The cabinet under a table machine is open at the bottom. Two equal panels are to close it against dust and dropped screws; this is one of them.

- The whole opening is 1,270 mm (x) by 1,320 mm (y), between 40 mm slotted rails. Take one corner as the datum. The two panels meet at y = 660.
- Quarter-turn clips can be put anywhere along the rails' slots. Each offers an M5 thread 10 mm in from the rail, on a flat seat that faces down.
- An M16 levelling screw stands at x = 10, y = 10, and another at x = 1,260, y = 10. Both rise past the panel, each from a foot plate that lies 9.5 mm under it and covers the corner for 160 mm along x and 60 mm along y.
- Nothing supports the edge at y = 660.
- It carries its own weight and a dropped tool.
- 24 a year.

The panel only closes a hole, so it is thin sheet: 1.5 mm 5052, about 3.4 kg, as thick as the edge at y = 0 needs. It is laser-cut and has a single bend.

It stays 1.5 mm inside the rails on three sides and ends at y = 659.5, so the two panels leave 1 mm between them. The free edge spans the full width with nothing under it, so a flange 20 mm high is bent up there to stiffen it.

The levelling screws reach 18 mm from each corner. A 24 mm square notch clears them by 6 mm, and the feet can be adjusted with the floor in place. A small screw can fall through that gap, but it lands on the foot plate.

Five 5.5 mm holes take the M5 screws: two along each side, at y = 140 and 620, and one in the middle of the rail edge. The pair at 620 sits close to the flange, where the sheet would otherwise hang.

The edge at y = 0 has no flange, and the rail is beside it, not under it. Between screws it spans 625 mm. A strip 300 mm wide, taken as a simple beam, sags 4 mm there under its own weight and 4 mm more under a 0.5 kg spanner. The rail reaches 11 mm below the clips' seats, so the strip stays behind it. In 0.8 mm sheet, about 1.8 kg, the same strip would sag 14 mm and 28 mm more: a gap would open under the rail and things would slide out.

The model, in build123d:

```python
"""Floor pan."""

from build123d import *

X, Y, Z = Vector(1, 0, 0), Vector(0, 1, 0), Vector(0, 0, 1)
CUT = Mode.SUBTRACT
CLEAR = {3: 3.4, 4: 4.5, 5: 5.5, 6: 6.6, 8: 9, 10: 11}  # ISO 273 clearance holes
P = 40
WIDTH = 1350
DEPTH = 1400
RAIL_L = WIDTH - 2 * P
SIDE_L = DEPTH - 2 * P
FLOOR_T = 1.5
FLOOR_RIM = 20
FLOOR_NOTCH = 24
PANE_GAP = 1.5
CLIP_SCREW = 10


def seat(point, out=Z, along=None):
    """A place at point whose z points out and whose x lies along."""
    return Plane(origin=Vector(point), x_dir=along, z_dir=out).location


def block(xs, ys, zs, mode=Mode.ADD):
    with Locations((xs[0], ys[0], zs[0])):
        Box(xs[1] - xs[0], ys[1] - ys[0], zs[1] - zs[0], align=Align.MIN, mode=mode)


def boss(d, length, out, *points, mode=Mode.ADD):
    with Locations(*[seat(p, out) for p in points]):
        Cylinder(d / 2, length, align=(Align.CENTER, Align.CENTER, Align.MIN), mode=mode)


def slab(length, width, radius, zs, at=(0, 0), mode=Mode.ADD):
    """A rectangle with round corners, from one height to another."""
    with BuildSketch(Plane.XY.offset(zs[0])) as sketch:
        with Locations(at):
            RectangleRounded(length, width, radius)
    extrude(sketch.sketch, zs[1] - zs[0], mode=mode)


def holes(d, depth, out, *points):
    """Holes that enter at points, on a face that looks along out."""
    boss(d, depth, -out, *points, mode=CUT)


def flange(start, end, out, up, height, t):
    """A square bend of inner radius t that begins on the sheet's outer face between start and end, and its leg."""
    run = Vector(end) - Vector(start)
    with BuildSketch(Plane(origin=Vector(start), x_dir=out, z_dir=out.cross(up))) as sketch:
        with Locations((0, 2 * t)):
            Circle(2 * t)
            Circle(t, mode=CUT)
        Rectangle(2 * t, 2 * t, align=Align.MIN, mode=Mode.INTERSECT)
        with Locations((t, 2 * t)):
            Rectangle(t, height - 2 * t, align=Align.MIN)
    extrude(sketch.sketch, run.length, run.normalized())


def tray(xs, ys, t, left=0, right=0, front=0, back=0):
    """A sheet on z = 0 of these outside sizes, with flanges of the given heights bent up."""
    x0, x1 = xs[0] + 2 * t * bool(left), xs[1] - 2 * t * bool(right)
    y0, y1 = ys[0] + 2 * t * bool(front), ys[1] - 2 * t * bool(back)
    block((x0, x1), (y0, y1), (0, t))
    for height, start, end, out in ((left, (x0, y0), (x0, y1), -X), (right, (x1, y0), (x1, y1), X), (front, (x0, y0), (x1, y0), -Y), (back, (x0, y1), (x1, y1), Y)):
        if height:
            flange(start, end, out, Z, height, t)


FLOOR_SPOTS = [(CLIP_SCREW, 140), (CLIP_SCREW, SIDE_L / 2 - 40), (RAIL_L / 2, CLIP_SCREW), (RAIL_L - CLIP_SCREW, 140), (RAIL_L - CLIP_SCREW, SIDE_L / 2 - 40)]

with BuildPart() as part:
    tray((PANE_GAP, RAIL_L - PANE_GAP), (PANE_GAP, SIDE_L / 2 - 0.5), FLOOR_T, back=FLOOR_RIM)
    for x in (0, RAIL_L):
        slab(2 * FLOOR_NOTCH, 2 * FLOOR_NOTCH, 4, (0, FLOOR_T), (x, 0), CUT)
    holes(CLEAR[5], FLOOR_T, -Z, *FLOOR_SPOTS)

result = part.part
```
